- A short support between a robot's forearm tube and the plate that carries its tray.
- Below: a level steel tube, 22 mm outside, 2.5 mm wall, with an 8 mm hole in its top. The joint is permanent.
- Above: the tray plate's underside, 20 mm over the top of the tube. The plate is 4 mm thick, lies under a 1.5 mm washer, and is held by an M5 x 16 screw from above. It comes off for service.
- Load: 10 kg at the tray's front or rear edge pulls or pushes each post with about 50 N.
- The post passes through an opening in the forearm's plastic cover, which can be up to 15 mm wide.
- Two in each robot, 400 a year.

Fifty newtons is little for any steel, so welding and the screw settle this part. It is turned from S235, because lead-bearing free-cutting bar welds badly.

A 7.9 mm spigot, 2.5 mm long, drops into the tube's hole and fills its wall without standing into the bore. It centres the post while it is welded. The 12 mm body sits on the crown of the round tube, and the gap left at its flanks takes the weld.

The body is 20 mm long, the height asked for. The screw reaches 16 − 5.5 = 10.5 mm into it, so the M5 thread is 12 mm deep. The tap drill goes about 4 mm deeper and still leaves solid metal above the spigot. Both ends are chamfered 0.5 mm. With its 12 mm diameter the post clears the cover's opening.

CAD program (FreeCAD, mm):

```python
"""Tray post. Welded on an arm core, under the carrier's rear."""

import math
import FreeCAD as App
import Part
from FreeCAD import Vector

CARRIER_Z = 886
FOREARM_Z = 855
CORE_D = 22
CORE_WALL = 2.5
POST_D = 12
POST_SPIGOT = 8
POST_THREAD = 12
POST_LONG = CARRIER_Z - FOREARM_Z - CORE_D / 2


def tapped_hole(d, deep):
    """A blind thread, at its major diameter, with the tap drill and its point beyond it; it opens at z = 0."""
    core, bottom = (d - PITCH[d]) / 2, deep + 3 * PITCH[d]
    return turned([(0, 0), (0, -bottom - core * POINT), (core, -bottom), (core, -deep), (d / 2, -deep), (d / 2, 0)])


PITCH = {3: 0.5, 4: 0.7, 5: 0.8, 6: 1, 8: 1.25}
POINT = math.tan(math.radians(31))  # a 118 degree drill's point, for each mm of radius


def turned(profile):
    """Revolves radius, z points about z."""
    points = [Vector(r, 0, z) for r, z in profile]
    face = Part.Face(Part.makePolygon(points + points[:1]))
    return face.revolve(Vector(0, 0, 0), Vector(0, 0, 1), 360)


def ends_broken(steps, edge=0.5):
    """An outer profile from diameter, start, end steps, with both ends chamfered."""
    points = [(d / 2, z) for d, *span in steps for z in span]
    (r0, z0), (r1, z1) = points[0], points[-1]
    return [(r0 - edge, z0), (r0, z0 + edge), *points[1:-1], (r1, z1 - edge), (r1 - edge, z1)]


def solid_of(profile):
    return turned([(0, profile[0][1]), *profile, (0, profile[-1][1])])


POST_PROFILE = ends_broken([(POST_SPIGOT - 0.1, -CORE_WALL, 0), (POST_D, 0, POST_LONG)])

post = solid_of(POST_PROFILE)
post = post.cut(tapped_hole(5, POST_THREAD).translated(Vector(0, 0, POST_LONG)))

result = post
Part.show(result)
```
